This body joins three 3.175 mm tubes in a chromatography instrument. Its datum is the point where the three port axes meet.

- Ports: at -90, 0 and 90° in one plane, 1/4-28 UNF-2B (6.35 x 0.907 mm), flat floors 6.4 to 8.5 mm below the mouths.
- Ferrules: bases up to 5.2 mm across; a tight nut stops 1.5 mm off the floor. Plugs seal on the floor itself.
- Passages: 2.39 mm, within 0.1 mm, joining all three ports.
- Mounting: two M3 screws to a flat panel parallel to the port axes; hole positions free.
- Loads: 350 N of lasting nut thrust per port; 34 bar, proof 102.
- Contact: water, alcohols, acetonitrile, hexane, dilute bleach; no metal. Autoclaved at 121 °C.
- Room: 32 x 20 x 10 mm; mass up to 2.5 g.
- Quantity: 20,000 a year. The moulding shop unscrews threaded cores only along the mould's opening line; it has a lathe.

Lasting thrust, hexane, bleach and the autoclave together point to PEEK. It is costly, so I mould it thin: three 8.7 mm barrels on 4.4 mm necks.

The mould opens along the two ports in line, so both leave the tool with finished threads. The third is cored plain and turned. Its thread ends in a relief, 6.5 mm across and 1.5 mm long, for the tool to run out; a tight nut never reaches that far, and a plug passes through it. The wall there carries 350 N over 26.3 mm², or 13 MPa.

Floors lie 7.2 mm deep with 2.1 mm behind them and R0.4 in the corner, which leaves at least 5.55 mm flat for the ferrule. The moulded bore tapers 0.5° so that its pins release, from 2.45 to 2.33 mm.

Two bosses fill the corners between the barrels. They are flush with the barrels, so the screws clamp them solidly to the panel, through holes at least 3.2 mm wide.

The part in build123d (millimetres):

```python
"""Tee body."""

from math import radians, tan
from build123d import *

PORT_ANGLES = INLET, BRANCH, OUTLET = (-90, 0, 90)
REACH = 13.7  # centre to each mouth
BARREL_D = 8.7
BARREL_L = 9.3
MOUTH_R = 0.4
SHOULDER_R = 1.3
SHOULDER_DRAFT = 3
NECK_D = 4.4
BLEND_R = 0.75  # where necks, barrels and bosses meet
WEB_T = 1.6  # closes the corners between necks and bosses
WEB_BLEND_R = 0.6
THREAD_D = 6.35
RECESS_D = 6.5  # just clears the nut, and leads it in
RECESS_DEPTH = 1.0
RECESS_DRAFT = 3
LIP_R = 0.2
PORT_DEPTH = 7.2  # to the floor on which the ferrule seals
FLOOR_R = 0.4  # the moulded threads fade out in this corner; the flat within it takes ferrules up to 5.2
RELIEF_D = 6.5  # lets a nut or plug run on to the branch's floor
RELIEF_L = 1.5  # cores unscrew only along the run, so the branch's thread is turned and ends in a relief
BORE_D = 2.39
BORE_DRAFT = 0.5  # in the run, where the size holds halfway along each pin; the branch is drilled
BOSS_OFFSET = 6.2  # from the run's axis and from the branch's
BOSS_D = 5.7  # at the parting
BOSS_H = BARREL_D  # flush: on a flat panel, nut heads over 8.5 across need a washer under each boss
BOSS_DRAFT = 1
BOSS_RIM_R = 0.3
HOLE_D = 3.2  # at the parting
HOLE_DRAFT = 0.5
SHOULDER = REACH - BARREL_L
FLOOR = REACH - PORT_DEPTH
THREAD_START = REACH - RECESS_DEPTH
THREAD_ENDS = {angle: FLOOR + (RELIEF_L if angle == BRANCH else FLOOR_R) for angle in PORT_ANGLES}
LIP_D = RECESS_D + 2 * RECESS_DEPTH * tan(radians(RECESS_DRAFT))
BOSS_PLACES = [(BOSS_OFFSET, side * BOSS_OFFSET) for side in (-1, 1)]


def arm():
    """One solid barrel on its neck, along +x."""
    lean = (BARREL_D - NECK_D) / 2 * tan(radians(SHOULDER_DRAFT))
    root, shoulder, mouth = (SHOULDER - lean, NECK_D / 2), (SHOULDER, BARREL_D / 2), (REACH, BARREL_D / 2)
    with BuildPart() as part:
        with BuildSketch(-Plane.XZ) as profile:
            Polygon((0, 0), (REACH, 0), mouth, shoulder, root, (0, NECK_D / 2), align=None)
            for corner, radius in ((root, BLEND_R), (shoulder, SHOULDER_R), (mouth, MOUTH_R)):
                fillet(profile.vertices().sort_by_distance(corner)[0], radius)
        revolve(axis=Axis.X)
    return part.part


def port(angle):
    """The room of one port, along +x: bore, flat floor, thread with its lead-in chamfer, and recess with its rounded lip."""
    if angle == BRANCH:
        taper, end = 0, THREAD_ENDS[angle]
        foot = [(FLOOR, RELIEF_D / 2), (end, RELIEF_D / 2), (end + (RELIEF_D - THREAD_D) / 2, THREAD_D / 2)]
    else:
        taper = FLOOR / 2 * tan(radians(BORE_DRAFT))
        foot = [(FLOOR, THREAD_D / 2)]
    bore = [(0, 0), (0, BORE_D / 2 - taper), (FLOOR, BORE_D / 2 + taper)]
    lip = (REACH, LIP_D / 2)
    recess = [(THREAD_START - (RECESS_D - THREAD_D) / 2, THREAD_D / 2), (THREAD_START, RECESS_D / 2), lip]
    outside = [(REACH, BARREL_D / 2), (REACH + 1, BARREL_D / 2), (REACH + 1, 0)]
    with BuildPart() as part:
        with BuildSketch() as profile:
            Polygon(*bore, *foot, *recess, *outside, align=None)
            for corner, radius in ((foot[0], FLOOR_R), (lip, LIP_R)):
                fillet(profile.vertices().sort_by_distance(corner)[0], radius)
        revolve(axis=Axis.X)
    return part.part


def outer_form():
    """The body without its ports: the upper half is shaped, then mirrored about the parting."""
    lean = BOSS_H / 2 * tan(radians(BOSS_DRAFT))
    with BuildPart() as part:
        for angle in PORT_ANGLES:
            add(arm(), rotation=(0, 0, angle))
        with Locations(BOSS_PLACES):
            Cone(BOSS_D / 2 + lean, BOSS_D / 2 - lean, BOSS_H)
        fillet(part.edges().filter_by(GeomType.BSPLINE), BLEND_R)  # bosses into barrels
        split(bisect_by=Plane.XY)
        fillet(part.edges().filter_by(GeomType.ELLIPSE), BLEND_R)  # branch neck into run neck
        fillet(part.faces().filter_by(Plane.XY).group_by(Axis.Z)[-1].edges(), BOSS_RIM_R)
        Box(BOSS_OFFSET, 2 * BOSS_OFFSET, WEB_T / 2, align=(Align.MIN, Align.CENTER, Align.MIN))  # web
        fillet(part.faces().filter_by(Plane.XY).group_by(Axis.Z)[1].edges(), WEB_BLEND_R)
        with BuildSketch():  # mounting holes
            with Locations(BOSS_PLACES):
                Circle(HOLE_D / 2)
        extrude(amount=BOSS_H / 2, taper=-HOLE_DRAFT, mode=Mode.SUBTRACT)
        mirror(about=Plane.XY)
    return part.part


with BuildPart() as part:
    add(outer_form())
    for angle in PORT_ANGLES:
        add(port(angle), rotation=(0, 0, angle), mode=Mode.SUBTRACT)

result = part.part
```
